Two of these run lengthways at the top of a robot's upper frame, one on each side, and tie its front and rear cross tubes together. The cross tubes are 30 mm square, their facing sides are 653 apart, and their tops are 695 above the ground.

A removable side panel lies against the outside of this piece. The panel's two latches, 235 each side of the middle, swing rubber-padded pawls behind it. The pads bear 667 to 676 above the ground and need a firm face 30 mm behind the panel's inner face. Someone may lean on the panel with 200 N. The frame is welded and then powder coated in an oven. We use 200 a year.

The latches want a face 30 mm deep and the cross tubes are 30 mm square, so the same 30 x 30 x 3 tube in S235 fits both and welds flush all round. Its underside lies at 665, and above its 4.5 mm corner radius it backs 6.5 of the pad's 9 mm.

A person leaning with 200 N at mid-span bends it with 33 N m, or about 13 MPa. Strength therefore doesn't decide the wall; using one tube size for the whole frame does.

Both ends are sawn square to 653 mm and butt against the cross tubes. Welding them all round would seal the air inside, and it would blow out through the last weld and again in the oven. One 5.5 mm vent in the underside lets it escape, where nobody sees it.

The model, in build123d:

```python
"""Long tube. The origin is the middle of the tube, 680 above the ground; y runs along it and z points up."""

from build123d import *

SKIN = 1.52
TUBE, TUBE_WALL, TUBE_R = 30, 3, 4.5  # square tube
VENT_D = 5.5
RECESS_Y = 358
POST_Y = RECESS_Y - SKIN - TUBE / 2
UP = (0, 0, 1)
DOWN = (0, 0, -1)
RIGHT = (1, 0, 0)
CUT = Mode.SUBTRACT
UNDER_FACE = (Align.CENTER, Align.CENTER, Align.MAX)


def on(x, y, z, way=UP):
    """A place on a face that looks along way; on a wall its own y points up."""
    return Location(Plane((x, y, z), x_dir=RIGHT if way[2] else Vector(UP).cross(Vector(way)), z_dir=way))


VENT = on(0, 0, -TUBE / 2, DOWN)


def holes(d, places, depth=16):
    """Holes from each place down into the piece."""
    with Locations(*places):
        Cylinder(d / 2, depth, align=UNDER_FACE, mode=CUT)


def square_tube(plane):
    with BuildSketch(plane) as section:
        RectangleRounded(TUBE, TUBE, TUBE_R)
        RectangleRounded(TUBE - 2 * TUBE_WALL, TUBE - 2 * TUBE_WALL, TUBE_R - TUBE_WALL, mode=CUT)
    return section.sketch


with BuildPart() as tube:
    extrude(square_tube(Plane.XZ), amount=POST_Y - TUBE / 2, both=True)
    holes(VENT_D, [VENT])  # vent for welding

result = tube.part
```
